The rod joins a release piston to a spindle's drawbar, brings cleaning air to it and shows a sensor that the piston is home. Heights count up from the spindle's nose face, at home; the stroke is 13.5 down.

Two bores guide it, each with an O-ring: 30 from 364 to 382.5, and 22 from 418 to 438. The piston is put on from above. It has an M24 x 1.5 thread from 396 to 418 and pushes down with up to 5.5 kN.

The drawbar's end is a flat ring, 13 outside and 5 inside, spinning at 353. Stay 3 mm clear of it at home.

An inductive sensor of 1 mm range stands at 450, its face 11.5 from the axis. It must drop out after 1.5 mm of travel.

At the top, at 491, a G1/8 fitting brings the air, and a bellows grips with a cuff for 18 mm. Quantity: 300 a year.

Every diameter gets smaller toward the top, so the piston can be slipped on from above: 29.96 in the lower guide, M24 for the piston, 21.96 in the upper guide and 18 for the bellows. The shoulder at 396 takes the piston's push, not the thread.

The lower end is at 356, 3 mm above the drawbar. Pressed on it, the contact is 5,500 N / 113 mm² = 49 MPa. I turn the rod from 42CrMo4, nitride it against wear and grind it where the seals run.

The step from 21.96 to 18 is the sensor's signal. It lies at 451.5, so it passes the sensor's middle after 1.5 mm, and the gap grows from 0.5 to 2.5. At full stroke this step is at 438, level with the top of the upper guide, and the shoulder is at 382.5, level with the top of the lower one. Both guides stay filled.

A 4 mm bore runs right through, with the G1/8 thread at its top.

The part in build123d (millimetres):

```python
"""Piston rod."""

from typing import NamedTuple
from build123d import *

DOWN = (0, 0, -1)
EDGE = 0.5  # break on turned edges
PLAY = 0.04
G18 = (9.73, 0.907)


class Turned(NamedTuple):
    """A round body: outlines as (diameter, z) from below, grooves as (floor diameter, from z, to z)."""
    outside: list
    inside: list
    grooves: list = []
    recesses: list = []


class Holes(NamedTuple):
    """Like holes: their mouths and their way in. With a pitch they are tapped; sink is a counterbore (d, depth)."""
    what: str
    at: list
    way: tuple
    d: float
    depth: float
    pitch: float = 0
    sink: tuple = ()
    through: bool = False
    reamed: bool = False
    flat: bool = False


def steps(z, *lengths):
    """The outline of stepped diameters from height z, each given as (diameter, up to z)."""
    points = []
    for d, top in lengths:
        points += [(d, z), (d, top)]
        z = top
    return points


DRAWBAR_TOP = 353
AIR_D = 4
PISTON_Z = 396
PISTON_TOP = 418
ROD_GAP = 3
ROD_D, UPPER_ROD_D, ROD_END_D, ROD_TOP = 30, 22, 18, 491
BLOCK_SENSOR_Z = 450
ROD_STEP_Z = BLOCK_SENSOR_Z + ROD_GAP / 2  # the piston's sensor drops out halfway to the drawbar
ROD = Turned(steps(DRAWBAR_TOP + ROD_GAP, (ROD_D - PLAY, PISTON_Z), (24, PISTON_TOP - 1), (UPPER_ROD_D - PLAY, ROD_STEP_Z), (ROD_END_D, ROD_TOP)),
             steps(DRAWBAR_TOP + ROD_GAP, (AIR_D, ROD_TOP)), [(21.6, PISTON_Z, PISTON_Z + 4)])
ROD_HOLES = [Holes("cleaning air G1/8", [(0, 0, ROD_TOP)], DOWN, G18[0], 9, G18[1])]


def broken(body, inner=False, edge=EDGE):
    """One outline of a turned body as (radius, z), its square outer corners chamfered."""
    line, other = (body.inside, body.outside) if inner else (body.outside, body.inside)
    points = [Vector(d / 2, z) for d, z in [other[0], *line, other[-1]]]
    result = []
    for before, corner, after in zip(points, points[1:], points[2:]):
        a, b = corner - before, after - corner
        if min(a.length, b.length) > (4.1 if inner else 1.9) * edge and a.normalized().cross(b.normalized()).Z * (-1 if inner else 1) > 0.99:
            result += [corner - a.normalized() * edge, corner + b.normalized() * edge]
        else:
            result.append(corner)
    return [(p.X, p.Y) for p in result]


def revolved(body, edge=EDGE):
    with BuildPart() as part:
        with BuildSketch(Plane.XZ):
            Polygon(*broken(body, False, edge), *broken(body, True, edge)[::-1], align=None)
            for d, low, high in body.grooves:
                with Locations((d / 2, low)):
                    Rectangle(10, high - low, align=Align.MIN, mode=Mode.SUBTRACT)
            for d, low, high in body.recesses:
                with Locations((0, low)):
                    Rectangle(d / 2, high - low, align=Align.MIN, mode=Mode.SUBTRACT)
        revolve(axis=Axis.Z)
    return part.part


def drill(table):
    """Cuts a table of holes into the part that is being built; a blind thread has three pitches of core hole under it."""
    for h in table:
        sizes = [(h.d, h.depth)] + [h.sink] * bool(h.sink)
        if h.pitch and not h.through:
            sizes.append((h.d - h.pitch, h.depth + 3 * h.pitch))
        with Locations(*[Plane(p, z_dir=h.way) for p in h.at]):
            for d, depth in sizes:
                Cylinder(d / 2, depth, align=(Align.CENTER, Align.CENTER, Align.MIN), mode=Mode.SUBTRACT)


body = ROD
table = ROD_HOLES

with BuildPart() as part:
    add(revolved(body))
    drill(table)

result = part.part
```
